On top of the robot's rear deck lid, buyers want a covered space of 200 x 120 x 120 mm for a radio receiver and their own electronics. Design the hood that forms its top and both ends.

Datum: centre of the box on the lid's top face, x forward.

- Two side walls close the hood at left and right. They fit between its ends and under its top, with outer faces at y = ±69. They also hold the box down and have the window for radio.
- The receiver's USB socket faces backward at y = 0, 18 mm above the lid. Its 4 mm lead leaves at the rear through a rubber grommet. The 16 x 8 mm plug must pass first.
- The pedestal's face is 217 mm ahead; keep 80 mm free behind it.

It sees knocks and leaning hands indoors, and is in full view. 100 a year.

The hood is a single strip of 1.5 mm S235, laser-cut and folded twice into a U. That leaves no seam on top, where it would show, and the open sides take the welded walls.

Outside it measures 240 x 138 x 140 mm. Inside, 237 mm of length and 138.5 mm of height hold the space asked for, with room left for fixings at the foot of the walls. The front end stays 97 mm from the pedestal.

The rear end has one 20 mm hole, centred 18 mm above the lid, so the lead runs straight out of its socket. The plug's diagonal is 17.9 mm and just passes. The outer edges are broken by 0.3 mm, as people will touch them and paint thins on a sharp edge.

The model, in FreeCAD:

```python
"""Deck box."""

import FreeCAD as App
import Part
from FreeCAD import Vector

EDGE_BREAK = 0.3  # on the cut edges of the outer sheets
BOX_SIZE = (240, 138, 140)
BOX_SHEET = 1.5
BOX_HOLE = 20


def rounded_block(length, width, bottom, top, radius):
    """A block centred on the z axis, with its two top edges along y rounded."""
    block = Part.makeBox(length, width, top - bottom, Vector(-length / 2, -width / 2, bottom))
    edges = [e for e in block.Edges
             if abs(e.CenterOfMass.z - top) < 1e-6 and abs(e.CenterOfMass.y) < 1e-6]
    return block.makeFillet(radius, edges)


def break_edges(block, width, size):
    """Chamfers the cut edges of the outer side of the sheet, on round its folds."""
    edges = []
    for edge in block.Edges:
        centre = edge.CenterOfMass
        at_end = abs(abs(centre.y) - width / 2) < 1e-6
        at_bottom = abs(centre.z) < 1e-6
        if at_end != at_bottom:
            edges.append(edge)
    return block.makeChamfer(size, edges)


BOX_OUTLET = Vector(-BOX_SIZE[0] / 2, 0, 18)

length, width, height = BOX_SIZE

# the inner bend radius is the thickness
outer = break_edges(rounded_block(length, width, 0, height, 2 * BOX_SHEET), width, EDGE_BREAK)
inner = rounded_block(length - 2 * BOX_SHEET, width + 2, -1, height - BOX_SHEET, BOX_SHEET)
box = outer.cut(inner)
box = box.cut(Part.makeCylinder(BOX_HOLE / 2, BOX_SHEET, BOX_OUTLET, Vector(1, 0, 0)))

result = box
Part.show(result)
```
